A small robot's track sprocket has to be carried and driven by the shaft of its gear motor, with 0.2 N m in normal running and 0.8 at peak, and must come off for repair. Measured from the motor's mounting face, a 12 mm boss ends at 6 mm, and the 6 mm shaft ends at 21 mm, with a flat (5.5 mm across) over its last 12 mm. The sprocket is two 2 mm discs joined by posts, their inboard faces at 17.5 and 36.5 mm; the inboard disc's centre can be cut to suit, within 19 mm diameter because of the posts, and the outboard disc has a 5.5 mm centre hole for an M5 screw; 2,000 are needed a year, for indoor use.

The part is round but for one flat, so I turn it from 6061 aluminium and mill the flat. It is 15 mm in diameter, inside the 19 mm that the posts leave, and 29.5 mm long: it starts 1 mm clear of the motor's boss and ends at the outboard disc.

The 6 mm bore is 15 mm deep, 1 mm more than the shaft needs. An M4 set screw, 6 mm from the inner end, lands on the shaft's flat and has 4.5 mm of wall for its thread.

The outer 19 mm has a flat, 6 mm from the axis. It drives the inboard disc through a matching hole: at peak, 0.8 N m / 4.5 mm = 178 N at the flat's edge. The step where the flat begins also stops that disc. The outboard disc sits on the end face, where an M5 thread takes the centre screw. So one screw holds the whole sprocket.

The part in FreeCAD (millimetres):

```python
"""Coupling. z = 0 is its inner end, 7 mm from the motor's mounting face, and z points outboard. TRACK_Y and COUPLING_Y are measured from the robot's middle."""

import FreeCAD as App
import Part
from FreeCAD import Vector

SHEET = 2
LEAD = 0.5
TRACK_Y = 96
TOOTH_Y = 9.5
POST_L = 2 * TOOTH_Y - SHEET
SHAFT_D = 6
COUPLING_D = 15
COUPLING_FLAT = 6
COUPLING_BORE = 15
COUPLING_Y = 75
GRUB_AT = 6
COUPLING_L = TRACK_Y + POST_L / 2 - COUPLING_Y


def turned(*corners):
    """A solid of revolution about z, from its half section (r, z)."""
    points = [Vector(x, 0, z) for x, z in corners]
    face = Part.Face(Part.makePolygon(points + points[:1]))
    return face.revolve(Vector(0, 0, 0), Vector(0, 0, 1), 360)


r, bore = COUPLING_D / 2, SHAFT_D / 2
coupling = turned((bore + LEAD, 0), (r - LEAD, 0), (r, LEAD), (r, COUPLING_L - LEAD), (r - LEAD, COUPLING_L), (2.5, COUPLING_L),
                  (2.5, COUPLING_BORE), (bore, COUPLING_BORE), (bore, LEAD))  # bored for the 6 mm motor shaft, M5 beyond
flat = Part.makeBox(r, COUPLING_D, POST_L + SHEET,
                    Vector(-COUPLING_FLAT - r, -COUPLING_D / 2, COUPLING_L - POST_L - SHEET))
grub = Part.makeCylinder(2, COUPLING_D, Vector(0, 0, GRUB_AT), Vector(-1, 0, 0))  # M4

result = coupling.cut(flat).cut(grub).removeSplitter()
Part.show(result)
```
